One turn of this wheel changes a pipette's volume by 1 µL. Heights are in mm above the counter's floor plate.

- The plate is 1.5 mm thick with a 6.6 mm hole, the lower bearing. A cap stops the wheel at 51.8.
- Three counter drums, bore 8.12 mm, fill 0 to 17.6. The wheel drives the lowest through two keys 6.7 mm apart, up to 2.8.
- A 7 x 1.5 O-ring at 25 rubs in a lock ring, which slides on the wheel in bores of 9.3 mm (21 to 23 when locked) and 9.8 mm (28 to 33).
- The lock ring's inside teeth, from 14.24 to 15.64 mm across, top out at 36.9 locked and 33.9 free. It must lock every 0.025 µL.
- A steel ring, 13 x 6 mm, is pressed in from above at 38.8; its M3 screw at 41.8 needs a key. A 6.96 mm sleeve stands at 36.
- A hexagonal rod, 4.04 mm over corners, slides through.
- Fingers reach the rim; the handle's bore is 21.1 mm.
- Steam at 121 °C; 5,000 a year.

Wheel and stem are one moulding, so no joint can slip between the rim and the stem. PVDF suits it: it slides well in its bearings and bears steam.

The stem reaches 38.5 mm down. Two flats, 6.6 mm apart, take the lowest drum's keys with 0.05 mm on each side. The bore is 4.3 mm at the bottom, to clear the rod's corners, and widens to 5.1 mm so that the long core pin draws out. Under the O-ring's groove the wall is still 1.1 mm.

One turn is 1 µL, so steps of 0.025 µL take 40 splines. They are 2.8 mm long, and the lock ring's 3 mm slide clears them by 0.3 mm. Their ends are pointed at 60°, which turns the wheel into mesh if teeth meet tip to tip.

The steel ring's seat is 12.92 mm, a press of 0.08 mm. A 3.3 mm side hole admits screw and key. The rim is 20 mm across with 36 flutes, 0.5 mm deep, for the fingers, and ends 0.2 mm below the cap.

The part in build123d (millimetres):

```python
"""Thumbwheel, upright. z = 0 is the rim's underside, 37 mm above the top of the counter's floor plate.
The constants give heights from the handle's foot, where the plate's top is at COUNTER."""

from functools import cache
from math import cos, pi, radians, sin, tan
from build123d import *

DRAFT = 0.6
CLAMP = 88.8
CLAMP_D = 13
CLAMP_BORE = 7
CLAMP_H = 6
CLAMP_SCREW = 3
SLEEVE_D = CLAMP_BORE - 0.04
SLEEVE_END = 86
RING_PITCH = 6.3
COUNTER = 50
PLATE = 1.5
WHEEL = 87
WHEEL_TOP = 101.6
WHEEL_D = 20
FLUTES = 36
SPLINES, SPLINE_ROOT, SPLINE_TIP, SPLINE_L, DRAG, DRAG_RING = 40, 7, 7.7, 2.8, 75, (7, 1.5)


def turned(*points):
    """A body of revolution about z from (radius, height) corners."""
    with BuildPart() as body:
        with BuildSketch(Plane.XZ):
            Polygon(*points, align=None)
        revolve(axis=Axis.Z)
    return body.part


def spline(root, tip, base, land, z0, z1):
    """One lock tooth along +x, from z0 to z1; that end is a 60 degree point, which cams the wheel into mesh."""
    shoulder = z1 + (z0 - z1) / abs(z0 - z1) / tan(radians(30))
    with BuildPart() as pointed:
        with BuildSketch(Plane.XY.offset(z0)):
            Polygon((root, -base / 2), (tip, -land / 2), (tip, land / 2), (root, base / 2), align=None)
        extrude(amount=z1 - z0, dir=(0, 0, 1))
        with BuildSketch(Plane.YZ):
            Polygon((-1, z0), (1, z0), (1, shoulder), (0, z1), (-1, shoulder), align=None)
        extrude(amount=10, both=True, mode=Mode.INTERSECT)
    return pointed.part


def star(count, inner, outer, land):
    """Corners of a ring of flutes, one crest on +x."""
    steps = [(-land, outer), (land, outer), (0.5 - land, inner), (0.5 + land, inner)]
    return [(r * cos(2 * pi * (k + f) / count), r * sin(2 * pi * (k + f) / count)) for k in range(count) for f, r in steps]


@cache
def make_thumbwheel():
    end, rings, groove, seat = COUNTER - PLATE - WHEEL, COUNTER + 3 * RING_PITCH - 1.1 - WHEEL, DRAG - WHEEL, SLEEVE_END - WHEEL
    top, r, floor, bore, fit = WHEEL_TOP - WHEEL, WHEEL_D / 2, CLAMP - WHEEL, SLEEVE_D / 2 + 0.08, CLAMP_D / 2 - 0.04
    root, pilot = DRAG_RING[0] / 2 + 0.05, -SPLINE_L - 0.45
    with BuildPart() as wheel:
        with BuildSketch():
            Polygon(*star(FLUTES, r - 0.5, r, 0.2), align=None)
        extrude(amount=top, taper=DRAFT)
        add(turned((0, end), (2.9, end), (3.2, end + 0.3), (3.2, end + PLATE), (3.84, end + PLATE), (4, rings), (4.53, rings), (4.6, groove - 0.9),
                   (root, groove - 0.9), (root, groove + 0.9), (4.65, groove + 0.9), (4.68, groove + 2), (4.8, groove + 3), (4.87, pilot),
                   (SPLINE_ROOT - 0.45, pilot), (SPLINE_ROOT, -SPLINE_L), (SPLINE_ROOT, 0), (0, 0)))  # stem
        with PolarLocations(0, SPLINES):
            add(spline(SPLINE_ROOT - 0.1, SPLINE_TIP, 0.8, 0.36, 0, -SPLINE_L))
        add(turned((0, end), (2.15, end), (2.55, seat), (bore, seat), (bore, floor), (fit, floor), (fit, floor + CLAMP_H), (r - 2.25, floor + CLAMP_H + 1.5),
                   (r - 2.15, top), (0, top)), mode=Mode.SUBTRACT)
        with BuildSketch(Plane.XZ), Locations((0, floor + CLAMP_H / 2)):
            Circle(CLAMP_SCREW / 2 + 0.15)  # for the calibration screw and its key
        extrude(amount=-WHEEL_D, mode=Mode.SUBTRACT)
        with Locations((0, 0, end + PLATE)), PolarLocations(4.3, 2):
            Box(2, 8, 6, mode=Mode.SUBTRACT)  # flats for the drive ring
    return wheel.part


result = make_thumbwheel()
```
